This piece closes a small folding quadcopter from below and carries its battery. Datum: mid-craft on the ground, z up, nose toward −y, millimetres. The top half meets it at z 15.8; its 3.0 posts end at z 14.1 at (±18, ±18) and take 1.4 screws from below. Arm sleeves (5.1 bore, 4 radius, underside z 12.6) turn there through 122° and must click at both ends. Each has two 0.35 deep notches that run out at its top rim, z 19.4, one facing mid-craft at each end. The folded one starts at z 18.5; the open one runs up from the underside, so that what clicks there can slide in as this piece goes on. The arms' beams, 4.2 wide, point outward on the diagonals when open, fold anticlockwise from above and stop against this piece at both ends. Arms take 10 N, 15.5 out. The battery's top is at z 11.4. It slides forward on 1.2 thick lugs at x ±10, with toes 1.1 inward at z 12.6 to 13.8; pull 20 N down. Its lid has a 4.4 wide catch window at y 0.9; its socket, 5.6 wide, reaches z 14.7. The plug it meets has its front at y 7.1. A WiFi board lies at z 15.7, and a 6.8 camera barrel at z 17. Yearly need: 300,000.

Four clicks, a catch and two battery tracks would be many loose springs and rails, so I mould them all into one ABS shell with 1.0 mm walls.

Behind each sleeve stands a finger, 3.2 mm wide, that tapers from 1.35 to 0.95 mm so that it bends evenly. Its nose is drawn 0.3 mm into one flank of the notch, which takes up the pivot's play and presses the arm on its stop. I estimate up to 40 MPa at its rounded root as it leaves a notch, so it needs a cycling test. A window under the nose lets the mould form it without a slide.

Bosses reach z = 15.2: the sleeve turns outside, the post sits in the top and the screw's head below.

The lugs run in slots whose inner edge carries the toes. Hoods cover the slots, ribs stiffen the belly beside them, and bulkheads bridge the notches in the rear wall. The catch is a 9.8 mm tongue cut from the floor. A rib backs the plug against the push of the socket.

The part in CadQuery (millimetres):

```python
"""Lower shell."""

from math import cos, radians, sin, sqrt, tan
import cadquery as cq

PIVOT = 18  # arm pivots from the middle, in x and in y
ARM_LENGTH = 15.5  # pivot to rotor
FOLD = 122  # swing from open to folded, anticlockwise from above
ARMS = {"front right": -45, "rear right": 45, "rear left": 135, "front left": 225}  # heading of each open arm
WALL = 1.0
STOUT_WALL = 1.1  # of the arms, feet and battery, which take the knocks
DRAFT = 1
FINE_DRAFT = 0.5
SHUT_OFF = 3  # lean of a window's edge, along which the halves of the mould shut on each other
INSIDE_R, RIB_ROOT_R = WALL / 2, 0.3  # in the corners between walls, and at the roots of ribs
PLAY = 0.1  # on each side of a moulded running or glued fit
LEAD_IN = 0.3
WAIST_X, WAIST_Y = 16.3, 14.3  # half width and half length between the lobes
LOBE_R = 5.2
SIDE_BLEND, END_BLEND = 5, 3.5  # from the waist into the lobes
BELLY_Z = 11.5
SEAM_Z = 15.8
FLOOR_Z = BELLY_Z + WALL
BELLY_EDGE = 0.6
NOSE_Y = -16.6
CHIN_R, CHIN_Z = 10, 12.4
LENS_Z = 17
TAIL_W = 11.4
TAIL_Y = 16.3
TAIL_EDGE = 1.1
KEY_Y = 12.7
ARM_Z0, ARM_Z1, ARM_W = FLOOR_Z + PLAY, 19.4, 4.2
ROOT_R = 4
ROOT_BORE_R = 2.55  # the root is a sleeve that turns on a journal of each shell
POST_D, POST_Z = 3, 14.1
BOSS_Z = 15.2
CLEAR_D = 1.6
HEAD_ROOM_D = 3.2
PIVOT_SCREW_Z = POST_Z - WALL
FINGER_R, FINGER_W, FINGER_T, FINGER_TIP_T = 4.2, 3.2, 1.35, 0.95  # detent finger, tapered so that it bends evenly
FINGER_ROOT_Z = FLOOR_Z + INSIDE_R  # below this it is rounded into the floor
FINGER_TOP = ARM_Z1 + LEAD_IN
FINGER_SHIFT = 0.55  # toward the side wall, where the lobe's neck has room
WINDOW_PAST = INSIDE_R  # the window under its nose runs on past the finger's nearer edge
DETENT_DEEP, DETENT_Z, DETENT_W, DETENT_RAMP, DETENT_TIP_R = 0.45, 18.8, 1.4, 30, 0.5  # the nose, drawn unbent
POD_R = 4.15
CASE_L = 30.6
CASE_Z1 = BELLY_Z - PLAY
CASE_Y = CASE_L / 2 - WAIST_Y  # its front is flush with the body's
LUG_X, LUG_W = 10, 1.2
LUGS = [(-11, 7.5), (2, 4.4)]  # front end and length; the front pair guides the battery alone for the first half of its way
LUG_TOE = 1.1  # reaches inward over the belly
LUG_Z, LUG_T = FLOOR_Z + PLAY, 1.2
RAMP_L, RAMP_H = 1.2, 0.55  # under each toe, and on the floor's edge that it meets
TRACK_Z = LUG_Z + LUG_T + 2 * PLAY  # a hood over each track keeps the leads from the lugs
CATCH_ROOT_Y, CATCH_L, CATCH_W, CATCH_SLOT = -7.3, 9.8, 10, 0.8  # tongue in the belly
CATCH_R, CATCH_DEEP, CATCH_NOSE_W = 1.6, 0.7, 4
CATCH_Y = CATCH_ROOT_Y + CATCH_L - CATCH_R
SOCKET_L, SOCKET_W, SOCKET_TOP = 4.2, 5.6, 14.7
SOCKET_Y = CASE_Y + CASE_L / 2 - STOUT_WALL - PLAY - SOCKET_L / 2  # the case's rear wall backs it
PLUG_L = 3.5
PLUG_W = 5.2
PLUG_Y = SOCKET_Y - SOCKET_L / 2 - 3 * PLAY - PLUG_L / 2  # the lugs stop the battery before the socket meets the plug's body
BOARD_Z = 18
CAMERA_SHOULDER_D = 7
CAMERA_HOLDER_Y = -13.1
STACK_H = 1.5
WIFI_T = 0.8
WIFI_Y = -3
WIFI_Z = BOARD_Z - STACK_H - WIFI_T
WIFI_REST_Y = 5.2
RIB_X, RIB_W = 7.55, 1.1  # stiffen the belly beside the battery's tracks
BULKHEAD_Y, BULKHEAD_Z = 12.1, 17.4  # one bridges each lug's notch in the rear wall, and carries the floor on which the battery hangs
LIP_H = 1.2  # ribs that locate the shells
TALL = 40  # for cuts that run right through


def lean(height, angle=DRAFT):
    return height * tan(radians(angle))


def polar(r, angle):
    return r * cos(radians(angle)), r * sin(radians(angle))


def pivot_place(heading):
    """An arm's frame: the origin under its pivot, x along the open arm."""
    return cq.Location((*polar(PIVOT * sqrt(2), heading), 0), (0, 0, 1), heading)


PIVOTS = [pivot_place(heading) for heading in ARMS.values()]


def at_pivots(part):
    """A copy of the part in each arm's frame."""
    return cq.Workplane("XY").newObject([part.val().moved(place) for place in PIVOTS])


def level(z):
    return cq.Workplane("XY", origin=(0, 0, z))


def loft(plans):
    return cq.Workplane(obj=cq.Solid.makeLoft(plans, True))


def blend(centre, r, start, stop):
    """The shorter arc round a centre."""
    middle = centre + (start + stop - centre * 2).normalized() * r
    return cq.Edge.makeThreePointArc(start, middle, stop)


def body_plan(z, inset):
    """The body's outline at a height, set in all round."""
    x, y, r = WAIST_X - inset, WAIST_Y - inset, LOBE_R - inset
    side_r, end_r = SIDE_BLEND + inset, END_BLEND + inset
    lobe = cq.Vector(PIVOT, PIVOT, z)
    side = cq.Vector(x + side_r, PIVOT - sqrt((r + side_r) ** 2 - (x + side_r - PIVOT) ** 2), z)
    end = cq.Vector(PIVOT - sqrt((r + end_r) ** 2 - (y + end_r - PIVOT) ** 2), y + end_r, z)
    side_touch, end_touch = (lobe + (centre - lobe).normalized() * r for centre in (side, end))
    edges = [
        blend(side, side_r, cq.Vector(x, side.y, z), side_touch),
        cq.Edge.makeThreePointArc(side_touch, lobe + cq.Vector(*polar(r, 45), 0), end_touch),
        blend(end, end_r, end_touch, cq.Vector(end.x, y, z)),
    ]
    edges += [edge.mirror("YZ") for edge in edges]
    edges.append(cq.Edge.makeLine(cq.Vector(end.x, y, z), cq.Vector(-end.x, y, z)))
    edges += [edge.mirror("XZ") for edge in edges]
    edges += [cq.Edge.makeLine(cq.Vector(sx, side.y, z), cq.Vector(sx, -side.y, z)) for sx in (x, -x)]
    return cq.Wire.combine(edges, 1e-6)[0]


def drafted_plan(z, wall):
    return body_plan(z, wall + lean(abs(z - SEAM_Z)))


def tail_plan(z, wall):
    """The tail's drafted outline at a height, set in by a wall."""
    draft = lean(SEAM_Z - z, FINE_DRAFT)
    r, rear = TAIL_W / 2 - wall - draft, TAIL_Y - wall - draft
    edge = max(TAIL_EDGE + 0.3 - wall, INSIDE_R + 2 * PLAY) - draft
    return (
        level(z)
        .moveTo(r, KEY_Y)
        .lineTo(r, rear - edge)
        .tangentArcPoint((r - edge, rear), relative=False)
        .lineTo(edge - r, rear)
        .tangentArcPoint((-r, rear - edge), relative=False)
        .lineTo(-r, KEY_Y)
        .threePointArc((0, KEY_Y - r), (r, KEY_Y))
        .close()
        .val()
    )


def swing_room():
    """What an arm's beam sweeps, in the arm's frame. Its two flanks are the open and the folded stop; they lean from the seam, so that the beam bears next to floor and roof."""
    reach, flank, top = ARM_LENGTH - POD_R, cq.Vector(*polar(ARM_W / 2, FOLD + 90)), ARM_Z1 + PLAY
    far = flank + cq.Vector(*polar(reach, FOLD))
    points = [(0, -ARM_W / 2), (reach, -ARM_W / 2), polar(reach, FOLD / 2), (far.x, far.y), (flank.x, flank.y)]
    plans = []
    for z in (FLOOR_Z, SEAM_Z, top):
        plan = level(z).polyline(points).close()
        if z == SEAM_Z:
            plan = plan.offset2D(lean(top - SEAM_Z, SHUT_OFF), "intersection")
        plans.append(plan.val())
    return loft(plans)


def root_bore(z):
    """Radius of the drafted bore in an arm's root."""
    return ROOT_BORE_R + lean(ARM_Z1 - z, FINE_DRAFT)


def tub(wall):
    """The lower body with its tail. With a wall, the room inside it."""
    heights = (BELLY_Z + wall, SEAM_Z)
    body = loft([drafted_plan(z, wall) for z in heights])
    if not wall:
        body = body.faces("<Z").edges().fillet(BELLY_EDGE)
    body = body.union(loft([tail_plan(z, wall) for z in heights]))
    if wall:
        body = body.faces("<Z").edges().fillet(INSIDE_R)
    return body


def lower_skin():
    """The outside of the lower shell, as one solid."""
    # the round underside of the nose
    half_w = sqrt(CHIN_R**2 - (CHIN_Z + CHIN_R - SEAM_Z) ** 2)
    chin = (
        cq.Workplane("XZ", origin=(0, -WAIST_Y + WALL / 2, 0))
        .moveTo(-half_w, SEAM_Z)
        .threePointArc((0, CHIN_Z), (half_w, SEAM_Z))
        .close()
        .extrude(-WAIST_Y + WALL / 2 - (NOSE_Y + WALL + PLAY))
    )
    return tub(0).union(chin)


DETENT_TOP_R = ROOT_R - lean(ARM_Z1 - ARM_Z0, FINE_DRAFT)  # the root's radius where the nose rides on it
DETENT_POINT = DETENT_TOP_R - DETENT_DEEP - DETENT_TIP_R * (1 / cos(radians(DETENT_RAMP)) - 1)  # where the nose's flanks would meet


def finger_shift(heading):
    return -FINGER_SHIFT * sin(radians(2 * heading))


def detent_finger(heading):
    """Stands behind the arm's root, in the arm's frame; its nose lies in the root's notch."""
    draft, tip = lean(FINGER_TOP - FLOOR_Z, FINE_DRAFT), DETENT_TOP_R - DETENT_DEEP
    shoulder, back = DETENT_POINT + lean(DETENT_W / 2, DETENT_RAMP), FINGER_R + FINGER_TIP_T / 2
    shift = finger_shift(heading)
    finger = loft([
        level(z).center(-FINGER_R - inset - thickness / 2, shift).rect(thickness, FINGER_W - 2 * inset).val()
        for z, inset, thickness in ((FLOOR_Z, 0, FINGER_T), (FINGER_TOP, draft, FINGER_TIP_T))
    ])
    # its root is rounded into a patch of the floor
    patch = cq.Workplane("XY", origin=(-FINGER_R - FINGER_T / 2, shift, FLOOR_Z - WALL / 4)).box(
        FINGER_T + 2 * (INSIDE_R + PLAY), FINGER_W + 2 * (INSIDE_R + PLAY), WALL / 4, centered=(True, True, False)
    )
    finger = finger.union(patch)
    patch_top = finger.faces("|Z").faces("<Z[1]").val()
    finger = finger.newObject(patch_top.innerWires()[0].Edges()).fillet(INSIDE_R)
    lead_in = (
        cq.Workplane("XZ")
        .polyline([(-tip + 1.5, ARM_Z1 - 1), (-tip + 1.5, ARM_Z1 + 1), (-tip - 1.5, ARM_Z1 + 1)])
        .close()
        .extrude(DETENT_W, both=True)
    )
    nose = (
        level(DETENT_Z)
        .polyline([(-DETENT_POINT, 0), (-shoulder, DETENT_W / 2), (-back, DETENT_W / 2), (-back, -DETENT_W / 2), (-shoulder, -DETENT_W / 2)])
        .close()
        .extrude(FINGER_TOP - DETENT_Z)
        .edges("|Z")
        .edges(">X")
        .fillet(DETENT_TIP_R)
        .cut(lead_in)
    )
    return finger.union(nose)


def detent_window(top, past=0):
    """Under the finger's nose, for the tapered steel that forms it. past: how much further it reaches to one side."""
    plans = []
    for z in (BELLY_Z, top):
        more = lean(DETENT_Z - z, SHUT_OFF)
        length = FINGER_R - DETENT_POINT + more
        plans.append(level(z).center(-FINGER_R + length / 2, past / 2).rect(length, DETENT_W + abs(past) + 2 * more).val())
    return loft(plans)


def floor_window(heading):
    """The detent's window in the floor. It runs to the end of the finger's rounded root, and so leaves no notch at the corner that is stretched most."""
    return detent_window(FINGER_ROOT_Z, WINDOW_PAST * sin(radians(2 * heading)))


GATE_Y = BULKHEAD_Y - PLAY  # where the floor ends under the lugs' toes
TRACK_IN, TRACK_OUT = LUG_X - LUG_W / 2 - PLAY, LUG_X + LUG_W / 2 + PLAY
HOOD_IN, HOOD_OUT, HOOD_TOP = TRACK_IN + lean(TRACK_Z - FLOOR_Z, SHUT_OFF), TRACK_OUT + WALL, TRACK_Z + WALL


def belly_rib(inner, outer, front, roots):
    """A pair of ribs from front to the rear wall, rounded into the floor at the flanks listed in roots."""

    def at_root(edge):
        centre = edge.Center()
        return abs(centre.z - FLOOR_Z) < 1e-4 and any(abs(centre.x - x) < 1e-4 for x in roots)

    return (
        cq.Workplane("XZ", origin=(0, front, 0))
        .polyline([
            (inner - WALL, FLOOR_Z - WALL), (outer + WALL, FLOOR_Z - WALL), (outer + WALL, FLOOR_Z), (outer, FLOOR_Z),
            (outer, HOOD_TOP), (inner, HOOD_TOP), (inner, FLOOR_Z), (inner - WALL, FLOOR_Z),
        ])
        .close()
        .extrude(front - WAIST_Y)
        .edges("|Y")
        .filter(at_root)
        .fillet(RIB_ROOT_R)
        .mirror("YZ", union=True)
    )


def battery_ways():
    """The two tracks of the battery's lugs, and the notches in the rear wall through which lugs and socket come in."""
    track = (
        cq.Workplane("XZ", origin=(0, LUGS[0][0], 0))
        .polyline([(TRACK_IN, BELLY_Z), (TRACK_OUT, BELLY_Z), (TRACK_OUT, TRACK_Z), (HOOD_IN, TRACK_Z), (TRACK_IN, FLOOR_Z)])
        .close()
        .extrude(LUGS[0][0] - WAIST_Y)
        .edges("|Y")
        .edges(cq.selectors.NearestToPointSelector((TRACK_OUT, 0, TRACK_Z)))
        .fillet(RIB_ROOT_R)
    )
    notch = cq.Workplane("XY", origin=(LUG_X - LUG_TOE / 2, GATE_Y, BELLY_Z)).box(
        LUG_W + LUG_TOE + 2 * PLAY, TAIL_Y - GATE_Y, TRACK_Z - BELLY_Z, centered=(True, False, False)
    )
    socket_h = SOCKET_TOP + 2 * PLAY - BELLY_Z
    flare = lean(socket_h, SHUT_OFF)
    socket_way = (
        level(BELLY_Z)
        .center(0, TAIL_Y - WALL - INSIDE_R - PLAY + 1.5 * WALL)
        .rect(SOCKET_W + 4 * PLAY + 2 * flare, 3 * WALL + 2 * flare)
        .extrude(socket_h, taper=SHUT_OFF)
    )
    return track.union(notch).mirror("YZ", union=True).union(socket_way)


flanks = (RIB_X - RIB_W / 2, RIB_X + RIB_W / 2)
# hoods over the tracks, and the belly's ribs beside them
room = (
    tub(WALL)
    .cut(belly_rib(HOOD_IN, HOOD_OUT, LUGS[0][0] - WALL, [HOOD_OUT]))
    .cut(belly_rib(*flanks, -WAIST_Y, flanks))
)
shell = lower_skin().cut(room)

wall_y = WAIST_Y - WALL
bulkheads = (
    cq.Workplane("YZ", origin=(TAIL_W / 2, 0, 0))
    .polyline([
        (BULKHEAD_Y, FLOOR_Z), (wall_y + 3 * PLAY, FLOOR_Z), (wall_y + 2 * PLAY, SEAM_Z), (wall_y - PLAY, SEAM_Z), (wall_y - 2 * PLAY, BULKHEAD_Z),
        (BULKHEAD_Y + lean(BULKHEAD_Z - FLOOR_Z, FINE_DRAFT), BULKHEAD_Z),
    ])
    .close()
    .extrude(HOOD_OUT - PLAY - TAIL_W / 2)
    .mirror("YZ", union=True)
)
shell = shell.union(bulkheads).cut(at_pivots(swing_room()))

# pivot bosses: the arm turns on the outside, the post sits in the top, the screw's head in the bottom
boss = (
    cq.Workplane(obj=cq.Solid.makeCone(root_bore(FLOOR_Z) - PLAY, root_bore(BOSS_Z) - PLAY, BOSS_Z - FLOOR_Z, cq.Vector(0, 0, FLOOR_Z)))
    .faces(">Z")
    .edges()
    .chamfer(LEAD_IN)
)
shell = (
    shell.union(at_pivots(boss))
    .cut(at_pivots(level(POST_Z).circle(POST_D / 2 + PLAY).extrude(BOSS_Z - POST_Z)))
    .cut(at_pivots(level(0).circle(CLEAR_D / 2).extrude(TALL)))
    .cut(at_pivots(level(BELLY_Z).circle(HEAD_ROOM_D / 2).extrude(PIVOT_SCREW_Z - BELLY_Z)))
)
for heading, place in zip(ARMS.values(), PIVOTS):
    finger = detent_finger(heading).solids().val().moved(place)
    shell = shell.union(cq.Workplane(obj=finger)).cut(floor_window(heading).val().moved(place))

# ribs that locate the shells
shell = shell.union(
    level(FLOOR_Z).rarray(2 * (WAIST_X - WALL - 0.3), 1, 2, 1).rect(1.6, WALL).extrude(SEAM_Z - FLOOR_Z)
).union(
    level(SEAM_Z).rarray(2 * (WAIST_X - 1.5 * WALL - PLAY), 1, 2, 1).rect(WALL, WALL).extrude(LIP_H, taper=5)
)

# rests of the WiFi board, and the back of the battery plug
shell = shell.union(
    level(HOOD_TOP).center(0, WIFI_Y).rarray(2 * RIB_X, 2 * WIFI_REST_Y, 2, 2).rect(RIB_W, RIB_W).extrude(WIFI_Z - HOOD_TOP)
).union(
    level(FLOOR_Z)
    .center(0, PLUG_Y - PLUG_L / 2 - PLAY - STOUT_WALL / 2)
    .rect(PLUG_W, STOUT_WALL)
    .extrude(BOSS_Z - FLOOR_Z, taper=FINE_DRAFT)
)

# cradle for the camera's barrel
shell = shell.cut(
    cq.Workplane("XZ", origin=(0, CAMERA_HOLDER_Y, LENS_Z))
    .circle(CAMERA_SHOULDER_D / 2 + PLAY)
    .extrude(2 * (CAMERA_HOLDER_Y - NOSE_Y))
)

# the battery's tracks with a ramp for each toe, the way for its socket, and the slot round the catch
ramps = (
    cq.Workplane("YZ", origin=(TRACK_IN, 0, 0))
    .polyline([(GATE_Y - RAMP_L, FLOOR_Z), (GATE_Y, FLOOR_Z - RAMP_H), (GATE_Y, FLOOR_Z)])
    .close()
    .extrude(-LUG_TOE)
    .mirror("YZ", union=True)
)
socket_slot = cq.Workplane("XY", origin=(0, PLUG_Y - PLUG_L / 2 - PLAY, BELLY_Z)).box(
    SOCKET_W + 4 * PLAY, TAIL_Y, WALL, centered=(True, False, False)
)
catch_root = (0, CATCH_ROOT_Y, BELLY_Z)
tongue = cq.Workplane("XY", origin=catch_root).box(CATCH_W, CATCH_L, WALL, centered=(True, False, False))
catch_slot = (
    cq.Workplane("XY", origin=catch_root)
    .box(CATCH_W + 2 * CATCH_SLOT, CATCH_L + CATCH_SLOT, WALL, centered=(True, False, False))
    .cut(tongue)
)
shell = shell.cut(battery_ways()).cut(ramps).cut(socket_slot).cut(catch_slot)

catch_top = BELLY_Z + PLAY
catch_half = sqrt(CATCH_R**2 - (CASE_Z1 - CATCH_DEEP + CATCH_R - catch_top) ** 2)
catch_nose = (
    cq.Workplane("YZ")
    .moveTo(CATCH_Y - catch_half, catch_top)
    .threePointArc((CATCH_Y, CASE_Z1 - CATCH_DEEP), (CATCH_Y + catch_half, catch_top))
    .close()
    .extrude(CATCH_NOSE_W / 2, both=True)
)
shell = shell.union(catch_nose)

result = shell
```
